A laboratory machine shows that it is running by a green light bar in its upper cover. This part closes the window and spreads the light.

- The window is cut in 1.5 mm painted sheet: 20.4 mm high, 500.4 mm wide at the top and 490.4 mm at the bottom, with corners of 1 mm radius.
- The outside should be flush with the sheet, so that a cloth wipes across it.
- The part goes in from behind and must not be able to fall out forwards.
- Behind the sheet there is room for 16 mm above and below the window's middle, and 262 mm to each side.
- LEDs 20 mm apart sit on a strip, with their faces 14.6 mm behind the sheet's inner surface.
- No load but a wiping hand; 15 to 30 °C.
- 80 a year.

Eighty long, thin pieces a year do not pay for a mould, so this is routed from 4 mm cast acrylic. It has to be an opal grade, as clear acrylic does not scatter the light and would show the LEDs as single dots.

A step runs round the edge. The front 1.5 mm fills the window flush with the sheet, 20 mm high and 500 mm wide at the top, with 0.2 mm of play all round. The remaining 2.5 mm is a rim 3 mm wider on every side. It overlaps the sheet by 2.8 mm, stops the part from coming out forwards and gives a land to glue. At 26 mm high and 506 mm wide, it stays well inside the room behind.

The step lies on the outside, so the cutter meets no inside corners. The rear face is 12 mm in front of the LEDs, which gives their light some distance to spread.

The part in build123d (millimetres):

```python
"""Diffuser. The origin is the machine's: the window's middle lies at x = 0, z = 636, the sheet's inner surface at y = 512; the outside faces -Y, and Z is up."""

import math
from build123d import *

SHEET = 1.5  # thickness of the sheet that the window is cut in
BACK = 730
POST_D = 60
POST_Y = (542, 700)
WALL_Y = POST_Y[0] - POST_D / 2  # the sheet's inner surface
HOOD_Y = (WALL_Y - SHEET, BACK + 2 * SHEET)
LIGHT_Z, LIGHT_HALF, LIGHT_SLANT, LIGHT_RIM, LIGHT_T = 636, 250, 5, 3, 4
LIGHT_H = 20


def size(limits):
    return limits[1] - limits[0]


def symmetric(half):
    """An outline from its right half, given from the bottom up."""
    return [*half, *((-p[0], *p[1:]) for p in reversed(half))]


def rounded_face(points):
    """The face within corners (x, y) or (x, y, radius)."""
    spots, ends, edges = [Vector(*p[:2]) for p in points], [], []
    for k, p in enumerate(points):
        a, b = (spots[k - 1] - spots[k]).normalized(), (spots[(k + 1) % len(spots)] - spots[k]).normalized()
        r, half = p[2] if len(p) > 2 else 0, math.radians(a.get_angle(b)) / 2
        ends.append((spots[k] + a * (r / math.tan(half)), spots[k] + b * (r / math.tan(half))))
        if r:
            edges.append(Edge.make_three_point_arc(ends[-1][0], spots[k] + (a + b).normalized() * (r / math.sin(half) - r), ends[-1][1]))
    edges += [Edge.make_line(ends[k - 1][1], ends[k][0]) for k in range(len(ends)) if (ends[k - 1][1] - ends[k][0]).length > 1e-6]
    return Face(Wire.combine(edges)[0])


def prism(plane, outline, limits, holes=(), mode=Mode.ADD):
    """An outline with its holes, extruded between two distances from the plane."""
    with BuildSketch(plane.offset(limits[0])) as section:
        add(rounded_face(outline))
        for hole in holes:
            add(rounded_face(hole), mode=Mode.SUBTRACT)
    extrude(section.sketch, amount=size(limits), dir=plane.z_dir, mode=mode)


def along_y(outline, limits, holes=(), mode=Mode.ADD):
    prism(Plane.XZ, outline, (-limits[1], -limits[0]), holes, mode)


def light_outline(more):
    return symmetric([(LIGHT_HALF - LIGHT_SLANT + more, LIGHT_Z - LIGHT_H / 2 - more, 1), (LIGHT_HALF + more, LIGHT_Z + LIGHT_H / 2 + more, 1)])


with BuildPart() as diffuser:
    along_y(light_outline(0), (HOOD_Y[0], WALL_Y))
    along_y(light_outline(LIGHT_RIM), (WALL_Y, HOOD_Y[0] + LIGHT_T))

result = diffuser.part
```
